A swinging arm takes up slack in a plastic strip, and at the top of its swing it must hit something firm. The stop itself is a bought shoulder screw: shoulder 6 mm in diameter and 6 mm long, M5 thread 9.5 mm long. This part holds it at the right distance from a sheet-metal face.

- The arm is 5 mm thick and swings between 21.5 and 26.5 mm from the face. It must strike the shoulder only and never rub on this part.
- The face is 1.5 mm sheet backed by a 5 mm steel plate, with a 5.5 mm hole through both, reachable from behind.
- The arm's pivot, 26 mm across, is centred 32.7 mm away.
- If the strip jams, the arm presses sideways with 300 N, 24 mm from the face.
- Dry indoor air. 60 a year.

A turned spacer with one M5 thread right through takes the stop screw in front and a fixing screw from behind. It is 6061-T6 bar, turned in two set-ups and anodised.

The length is 21 mm. That puts the shoulder between 21 and 27 mm from the face, so the 5 mm arm meets it with 0.5 mm to spare on each side and passes clear of the boss.

The same length gives both screws room. An M5 x 16 from behind passes 6.5 mm of sheet and plate and enters 9.5 mm; the stop screw also enters 9.5 mm, and 2 mm remain between them.

The diameter settles how it stands up to a jam. At 16 mm, less a 0.5 mm chamfer all round, 300 N × 24 mm tips it over a radius of 7.5 mm and puts 960 N into the fixing screw, well within what a tightened M5 holds. It still stays 11.7 mm clear of the pivot.

The part in OpenSCAD (millimetres):

```openscad
// Dancer boss.

$fn = 96;

LEAD_IN = 0.5;
WASHER_T = 1.6;
DANCER_T = 5;
PIVOT_L = 25;
PIVOT_PLAY = 0.2;
DANCER_OFF = WASHER_T + PIVOT_L - PIVOT_PLAY / 2 - DANCER_T;  // from the box's face to the arm
BOSS_D = 16;
BOSS_L = DANCER_OFF - 0.5;

// A ring between two diameters, with its outer corners chamfered by edge.
module ring(outer, inner, z0, z1, edge) {
    rotate_extrude()
        polygon([
            [inner / 2, z0],
            [outer / 2 - edge, z0],
            [outer / 2, z0 + edge],
            [outer / 2, z1 - edge],
            [outer / 2 - edge, z1],
            [inner / 2, z1]
        ]);
}

ring(BOSS_D, 5, 0, BOSS_L, LEAD_IN);
```
